- Four sensor wires, each 0.8 mm thick, leave a round housing toward a moving wrist. This part must hold them, so that bending and pulling don't reach the small plug inside.
- It fills a slot in the housing's 3 mm thick back. Datum: the housing's centre. The slot is the part of a 19.5 mm radius circle that lies more than 13 mm above the centre, with its two corners rounded to 1 mm.
- The wires lie side by side in a level row, centred above the datum.
- The plug is already on the wires and connected when this part goes in.
- Indoor use; the wires flex with every wrist movement.
- Make five a year.

Because the plug is already fitted, the wires can't be threaded through a closed hole. They have to enter from the side, so the part has a slit that is open at one end.

It is cut from 3 mm neoprene, as thick as the housing's back, in a single water-jet contour with the slit included. The jet must be plain water, whose kerf of some 0.2 mm fits inside the slit; an abrasive jet's is too wide. Neoprene must not go on a laser: it contains chlorine, and burning it gives off hydrogen chloride, which harms lungs and machine. The outline is the slot's own, and the part is glued in.

The slit runs level, 16.3 mm above the centre. This is about the middle of the 6.5 mm high crescent, with some 3 mm of rubber above and below. It is 0.65 mm wide, so it squeezes each 0.8 mm wire by 0.15 mm. Its closed end lies 1.8 mm past the centre. The row of four is 3.2 mm wide, so the wires stop there centred.

The model, in FreeCAD:

```python
"""Grommet. Grips the sensor's wires, so that the wrist's bending stays off their plug"""

import math
import FreeCAD as App
import Part
from FreeCAD import Vector

CUP_FLOOR = 3
WIRE_SLOT_R, WIRE_SLOT_Y = 19.5, 13
GROMMET_Y, GROMMET_SLIT, GROMMET_SLIT_END = 16.3, 0.65, -1.8  # squeezes the four sensor wires


def wire_slot():
    """The crescent in the cup's back, where the sensor's wires leave."""
    r = 1  # rounds the two corners
    y = WIRE_SLOT_Y + r
    x = math.sqrt((WIRE_SLOT_R - r) ** 2 - y ** 2)
    k = WIRE_SLOT_R / (WIRE_SLOT_R - r)
    left, right = Vector(-x, WIRE_SLOT_Y, 0), Vector(x, WIRE_SLOT_Y, 0)
    rim_left, rim_right = Vector(-x * k, y * k, 0), Vector(x * k, y * k, 0)
    edges = [
        Part.LineSegment(left, right).toShape(),
        Part.Arc(right, Vector(x + r, y, 0), rim_right).toShape(),
        Part.Arc(rim_right, Vector(0, WIRE_SLOT_R, 0), rim_left).toShape(),
        Part.Arc(rim_left, Vector(-x - r, y, 0), left).toShape(),
    ]
    return Part.Face(Part.Wire(edges))


grommet = wire_slot().extrude(Vector(0, 0, CUP_FLOOR))

# open at one end, so that the wires slip in
slit_r = GROMMET_SLIT / 2
a = Vector(GROMMET_SLIT_END + slit_r, GROMMET_Y - slit_r, 0)
b = Vector(WIRE_SLOT_R, GROMMET_Y - slit_r, 0)
c = Vector(WIRE_SLOT_R, GROMMET_Y + slit_r, 0)
d = Vector(GROMMET_SLIT_END + slit_r, GROMMET_Y + slit_r, 0)
slit = Part.Wire([
    Part.LineSegment(a, b).toShape(),
    Part.LineSegment(b, c).toShape(),
    Part.LineSegment(c, d).toShape(),
    Part.Arc(d, Vector(GROMMET_SLIT_END, GROMMET_Y, 0), a).toShape(),
])
grommet = grommet.cut(Part.Face(slit).extrude(Vector(0, 0, CUP_FLOOR)))

result = grommet
Part.show(result)
```
